- Brings the light of three status LEDs to the front of a meter.
- Datum: the inside face of the front cap, at the middle light; z forward.
- Cap: 1.4 mm thick, three holes of 1.92 mm in a vertical row at 6.2 mm pitch. A 1 mm fascia with 2.2 mm holes lies on it.
- The LEDs sit on a circuit board whose face is at z -5.5, in line with the holes. Leave them at least 1 mm of height.
- A radio module begins 4 mm to one side; a button's flange begins 11.6 mm below the middle light.
- It must stay put when a finger presses on the lights.
- Fitted by hand from behind, without glue. -25 to +55 °C.
- Yearly need: 100,000.

Three loose rods would mean three things to pick up, so I join them with one bar and mould the piece in clear polycarbonate. The bar is 4 mm wide and 1.2 mm thick and lies against the cap.

The posts are 2 mm across, 0.08 mm larger than the cap's holes, and hold by that press fit. They reach 2.4 mm forward, through cap and fascia, and end flush. Toward the LEDs they stop at z -4.2, which leaves 1.3 mm above the board.

A finger could push the guide out of its press fit. Two feet between the posts therefore reach to 0.2 mm from the board and land there, clear of the LEDs. The gate is on the bar's side, away from the polished ends that the light passes through.

CAD program (build123d, mm):

```python
"""Light guide."""

from build123d import *

DEPTH = 66
RIB = 1.2
PLAY = 0.1
FASCIA_T = 1
PANEL_X, LAMP_Y, LAMP_PITCH, LAMP_D = 8, 5.1, 6.2, 2
CAP_WALL = 1.4
BOARD_T = 1.6
PROCESSOR_Z = 56.5
ON_PLANE = (Align.CENTER, Align.CENTER, Align.MIN)
CAP_INSIDE = DEPTH - FASCIA_T - CAP_WALL
PROCESSOR_TOP = PROCESSOR_Z + BOARD_T
LAMPS = [(PANEL_X, LAMP_Y + k * LAMP_PITCH) for k in (1, 0, -1)]

foot = CAP_INSIDE - PROCESSOR_TOP - 2 * PLAY
with BuildPart() as guide:
    with BuildSketch():  # bar
        SlotCenterToCenter(2 * LAMP_PITCH, 2 * LAMP_D, rotation=90)
    extrude(amount=-RIB)
    with GridLocations(1, LAMP_PITCH, 1, len(LAMPS)):
        Cylinder(LAMP_D / 2, DEPTH - CAP_INSIDE, align=ON_PLANE)
        with Locations((0, 0, -RIB - 3)):  # toward the LEDs
            Cylinder(LAMP_D / 2, 3, align=ON_PLANE)
    with Locations((0, 0, -foot)), GridLocations(1, LAMP_PITCH, 1, 2):  # feet over the board
        Cylinder(RIB / 2 + PLAY, foot, align=ON_PLANE)

result = guide.part
```
